This sheet is stacked 96 mm high to form the stator of a ten-pole servo motor that gives 42 N m peak and runs to 2,500 rpm. Measured from the motor axis, the rotor is 72.4 mm across and needs 0.8 mm of running gap, the aluminium housing's bore is 122 mm and must grip the stack with 0.2 mm of interference, a 3 mm pin reaches in to radius 59 at 270°, and end formers locate with 2.8 mm pegs on radius 56 at 90°, 210° and 330°. Twelve coils, one on each tooth from 0°, have 37 turns of 1.18 mm wire laid by a needle, the field in the gap is about 0.8 T, and 5,000 stacks are needed a year.

At 2,500 rpm five pole pairs give 208 Hz, so I use 0.5 mm electrical steel with an insulating phosphate coat. That makes 192 sheets a stack and 960,000 a year, which pays for a progressive die.

The bore is 74 mm. Each tooth gathers 19.4 mm of bore into 10.5 mm of width, which turns 0.8 T into about 1.5 T. The flux splits behind the tooth, so the yoke needs over half that width; it has about 6 mm at the slot corners. The peg holes (3 mm) and the pin's groove (3.2 mm wide, down to radius 58) sit behind tooth centres, where the flux divides.

A slot has about 213 mm² for 74 wires of 1.09 mm², a fill of 38%, which leaves the needle room. Its mouth is 3 mm wide. The outside is 122.2 mm, to give the shrink fit. The die cuts it to that size, and the stack is bonded in a round fixture and not ground afterwards: the sheet has no stock for it, and with 0.1 mm ground off the diameter the housing would lose its grip at 100 °C.

CAD program (FreeCAD, mm):

```python
"""Stator lamination."""

import math
import FreeCAD as App
import Part
from FreeCAD import Vector

TRIPOD = (90, 210, 330)  # where the end formers' pegs stand
SHEET_T = 0.5
STATOR_D, STATOR_BORE = 122, 74
SHRINK_FIT = 0.2  # the housing goes on at 180 C; at 100 C it still grips with 0.09
SLOTS, TOOTH_W, SHOE_ROOT, SLOT_FLOOR = 12, 10.5, 39.5, 54.4  # the root along the tooth, the floor along the slot
SHOE_TIP, SLOT_MOUTH, SLOT_R = 38.3, 3, 0.8
PEG_R = 56
PEG_HOLE = 3
CLOCK_W, CLOCK_DEPTH = 3.2, 3
ORIGIN, Z_AXIS = Vector(0, 0, 0), Vector(0, 0, 1)


def tan(degrees):
    return math.tan(math.radians(degrees))


def turn(point, degrees):
    c, s = math.cos(math.radians(degrees)), math.sin(math.radians(degrees))
    return (point[0] * c - point[1] * s, point[0] * s + point[1] * c)


def around(radius, angles):
    return [turn((radius, 0), angle) for angle in angles]


HALF_SLOT = 180 / SLOTS


def slot_corners():
    """One side of a slot that lies along +x: shoe tip, shoe root and floor corner."""
    root = turn((SHOE_ROOT, TOOTH_W / 2), -HALF_SLOT)
    return [(SHOE_TIP, -SLOT_MOUTH / 2), root, (SLOT_FLOOR, root[1] - (SLOT_FLOOR - root[0]) * tan(HALF_SLOT))]


def slot_outline():
    tip, root, corner = slot_corners()
    side = [(STATOR_BORE / 2 - 2, tip[1]), tip, root, corner]
    return [*side, *[(x, -y) for x, y in side[::-1]]]


def make_slot():
    """A slot along +x, rounded at the shoe roots and the floor corners."""
    points = [Vector(x, y, 0) for x, y in slot_outline()]
    prism = Part.Face(Part.makePolygon([*points, points[0]])).extrude(Vector(0, 0, SHEET_T))
    root_x = slot_corners()[1][0]
    corners = [
        e for e in prism.Edges
        if abs(e.CenterOfMass.z - SHEET_T / 2) < 1e-4 and e.CenterOfMass.x > (SHOE_TIP + root_x) / 2
    ]
    return prism.makeFillet(SLOT_R, corners)


outside = (STATOR_D + SHRINK_FIT) / 2

# the seams of both cylinders lie where the clock notch and a slot cut them away
disc = Part.makeCylinder(outside, SHEET_T).rotated(ORIGIN, Z_AXIS, -90)
bore = Part.makeCylinder(STATOR_BORE / 2, SHEET_T).rotated(ORIGIN, Z_AXIS, HALF_SLOT)
lamination = disc.cut(bore)

slot = make_slot()
cutters = [slot.rotated(ORIGIN, Z_AXIS, HALF_SLOT + i * 360 / SLOTS) for i in range(SLOTS)]
cutters += [Part.makeCylinder(PEG_HOLE / 2, SHEET_T, Vector(x, y, 0)) for x, y in around(PEG_R, TRIPOD)]
cutters.append(
    Part.makeBox(CLOCK_W, 2 * CLOCK_DEPTH, SHEET_T, Vector(-CLOCK_W / 2, -STATOR_D / 2 - CLOCK_DEPTH, 0))
)

result = lamination.cut(cutters)
Part.show(result)
```
